- Makes a connection for a 38 mm bleed air pipe, or in one place for an air sampling line, on a dryer's valves and cooler. Yearly need: 125.
- It is welded on in two ways: round the end of a 38 mm tube, or flat on a plate over a 34 mm hole. On a plate, nothing behind it can be reached.
- The opposite flange is 8 mm thick and has two screw holes, 68 mm apart, in line with the pipe's centre. A 2 mm gasket lies between.
- Screws: M8 × 16, put in from the opposite side.
- Room: on two of the plates a round boss, 25 mm across, stands 70 mm from the pipe's centre, in line with the screws. On the third, the cooler's upright end plate, the screws lie level, and the plate ends 40 mm from the pipe's centre in line with them. Above and below the pipe it has over 100 mm free.
- Air at up to 270 °C and 14 kPa.

Because nuts cannot be reached behind a plate, this side of the joint has to hold the threads. The flange is laser-cut from 8 mm S235 plate, then drilled and tapped M8 in two places.

- **Thickness:** the screws pass 10 mm of flange and gasket and take 6 mm of thread. They stop 2 mm short of the plate behind, so they clamp the joint before they can touch bottom.
- **Two screws:** the pressure can push with only 0.014 × 4,700 mm² = 66 N over the whole face.
- **Oval, 96 × 56 mm:** metal is needed mainly round the threads, where 10 mm remains at each end. A round flange of 96 mm would carry useless metal at the sides. The end stays 9.5 mm clear of the boss. On the cooler, level screws would make the flange reach 48 mm where the plate ends at 40 mm: it would hang 8 mm over the edge, and the weld there would run 2 mm from a thread. So on that plate it is welded on a quarter turn round, with one screw above the other. Toward the edge it then reaches only 28 mm, which leaves 12 mm of plate for the weld; up and down, its 48 mm lie well within the 100 mm that are free. The pipe's flange has to match: its designer is asked to weld it to the pipe turned by the same 90°.
- **Bore, 38.4 mm:** it slips over the tube with 0.2 mm all round. On a plate it simply surrounds the smaller hole, so one piece serves both.

The model, in CadQuery:

```python
"""Tapped bleed flange."""

import cadquery as cq

SLIP = 0.4  # play of a cut hole round what is welded into it
BLEED_D = 38
FLANGE_T = 8
BLEED_FLANGE, BLEED_BOLTS = (96, 56), [(34, 0), (-34, 0)]  # on the cooler, weld it on with one screw above the other

hole = BLEED_D + SLIP
t = FLANGE_T
screw = 8

plate = (
    cq.Workplane("XY")
    .slot2D(*BLEED_FLANGE)
    .extrude(t)
    .faces(">Z")
    .workplane(origin=(0, 0, t))
    .hole(hole)
    .pushPoints(BLEED_BOLTS)
    .hole(screw)
)

result = plate
```
